- Where the glove's air hose plugs into the wall of a pump box; used by hand, without tools.
- Datum: outer face of the wall, on the socket's axis; depths inward.
- Wall: 2.4 thick, with a 12.3 hole that has a flat 5.2 from the axis. About 25 mm free behind it.
- Hose plug: its depths count from the socket's mouth, 1.2 outside the wall. Nose 6.3 across and 13.9 long; 4 x 1.5 O-ring at 11.5, in a groove 4.15 across at its root; two opposite lugs, 2 wide, reaching 4.4 from the axis, at 6.2 to 8.2. It turns 60° to lock. A rubber ring under its grip pushes it outward.
- Inner hose: silicone, 5 x 2.5.
- Air: +80 to -55 kPa. Fingers twist with up to 0.26 N m.
- It must not work loose by itself.
- 20,000 a year.

Lugs slide and snap here every day, so I choose acetal, which is slippery and springy.

A 14 mm flange stops at the wall's outer face. Behind the wall a groove takes a standard 12 x 1 circlip, so fitting needs no glue or thread. The 12 mm body has a flat 5 from its axis, and the wall's flat keeps it from turning with the plug.

The bore is 6.5 and 14.4 deep. Lugs enter through two slots and turn in a window 2.5 high, which leaves 0.5 for them to lift over a 0.25 ridge. The rubber ring then presses them against the window's roof, so the plug can't creep open.

The window runs right through the sides, so the mould's halves can form it. It leaks nothing, because the O-ring seals deeper in.

The O-ring's lead-in starts at the window's floor, 8.7 from the mouth. If it started level with the lugs, at 8.2, the window would cut away half of it and leave an edge 6.8 across; the ring is 7.1 across, so daily use could nick it. The cone therefore opens wider than the ring: 7.3 across at 8.7, narrowing to 6.5 at 10, which is still short of the ring's groove. From the window's floor out the bore widens from 7.3 to 7.4 at the mouth, so that its core can be drawn; the lugs still overlap the window's roof by 0.7.

At the inner end, a plain 3.8 nozzle stretches the 2.5 hose.

CAD program (CadQuery, mm):

```python
"""Air socket."""

import math
import cadquery as cq

DRAFT, PIN_DRAFT = 1, 0.6
PLAY = 0.3  # between mouldings
AIRWAY_D = 2
WALL = 2.4
SOCKET_FLANGE = (14, 1.2)
SOCKET_D = 12
SOCKET_FLAT = 5
SOCKET_BORE, SOCKET_DEPTH = 6.5, 14.4
GROOVE_D = 11.5
GROOVE_W = 1.1
LUG_W, LUG_REACH, LUG_Z, TWIST = 2, 4.4, (6.2, 8.2), 60  # bayonet
DETENT_W, DETENT_H, LUG_LIFT = 1, 0.25, 0.5  # the lugs ride over a ridge against a rubber ring, with 0.1 N m
PUMP_NOZZLE_D = 3.8
NOZZLE_L = 6
GROOVE_Z = -WALL - 0.15
SOCKET_END = SOCKET_FLANGE[1] - SOCKET_DEPTH - 1.5


def turned(profile):
    """A solid of revolution about z from (radius, z)."""
    return cq.Workplane("XZ").polyline(profile).close().revolve(360, (0, 0, 0), (0, 1, 0))


def core_pin(d, start, end):
    """A bore that is d across at start and widens toward end."""
    grow = abs(end - start) * math.tan(math.radians(PIN_DRAFT))
    return turned([(0, start), (d / 2, start), (d / 2 + grow, end), (0, end)])


def socket_bore():
    """The connector's bore with the two ways in for its lugs."""
    r = SOCKET_BORE / 2
    # the O-ring's lead-in starts at the window's floor, wider than the ring
    bore = turned([(0, floor), (r - 0.05, floor), (r, window_z - 1.3), (r + 0.4, window_z), (r + 0.45, mouth), (0, mouth)])
    ways_in = (
        cq.Workplane("XY", origin=(0, 0, mouth))
        .transformed(rotate=(0, 0, 90 + TWIST / 2))
        .rect(2 * LUG_REACH + 0.6, LUG_W + 0.6)
        .extrude(-LUG_Z[0], taper=DRAFT / 2)
    )
    return bore.union(ways_in)


def nozzle(d):
    """The nozzle, pointing down from the socket's end."""
    tip = SOCKET_END - NOZZLE_L
    return turned([(0, SOCKET_END + 0.5), (d / 2, SOCKET_END + 0.5), (d / 2, tip + 1), (d / 2 - 0.3, tip), (0, tip)])


flange_d, mouth = SOCKET_FLANGE
floor = mouth - SOCKET_DEPTH
window_z, neck_r = mouth - LUG_Z[1] - LUG_LIFT, SOCKET_BORE / 2 + 1.6
turn = math.radians(TWIST / 2)
groove = [(SOCKET_D / 2, GROOVE_Z), (GROOVE_D / 2, GROOVE_Z), (GROOVE_D / 2, GROOVE_Z - GROOVE_W), (SOCKET_D / 2, GROOVE_Z - GROOVE_W)]

body = turned([
    (0, mouth), (flange_d / 2, mouth), (flange_d / 2, 0), (SOCKET_D / 2, 0),
    *groove,
    (SOCKET_D / 2, window_z - 1.2), (neck_r, window_z - 2), (neck_r, SOCKET_END), (0, SOCKET_END),
])
body = body.edges(">Z").fillet(0.6).edges("<Z").fillet(1)
body = body.union(nozzle(PUMP_NOZZLE_D))

# a flat keeps it from turning in the wall
flat = cq.Workplane("XY", origin=(-SOCKET_FLAT - SOCKET_D, 0, -SOCKET_DEPTH)).box(
    SOCKET_D, SOCKET_D, SOCKET_DEPTH, centered=(False, True, False)
)
# the lugs turn in this window
window = cq.Workplane("XY", origin=(0, 0, window_z)).box(
    2 * LUG_REACH * math.sin(turn) + LUG_W * math.cos(turn) + PLAY,
    flange_d,
    LUG_Z[1] - LUG_Z[0] + LUG_LIFT,
    centered=(True, True, False),
)
ridge = (
    cq.Workplane("XZ", origin=(0, 0, mouth - LUG_Z[0]))
    .polyline([(0.1, -DETENT_H), (DETENT_W / 2, 0), (-DETENT_W / 2, 0), (-0.1, -DETENT_H)])
    .close()
    .extrude(SOCKET_D / 2 - 0.2, both=True)
)

result = (
    body.cut(flat)
    .cut(window)
    .union(ridge)
    .cut(socket_bore())
    .cut(core_pin(AIRWAY_D, floor, SOCKET_END - NOZZLE_L))
)
```
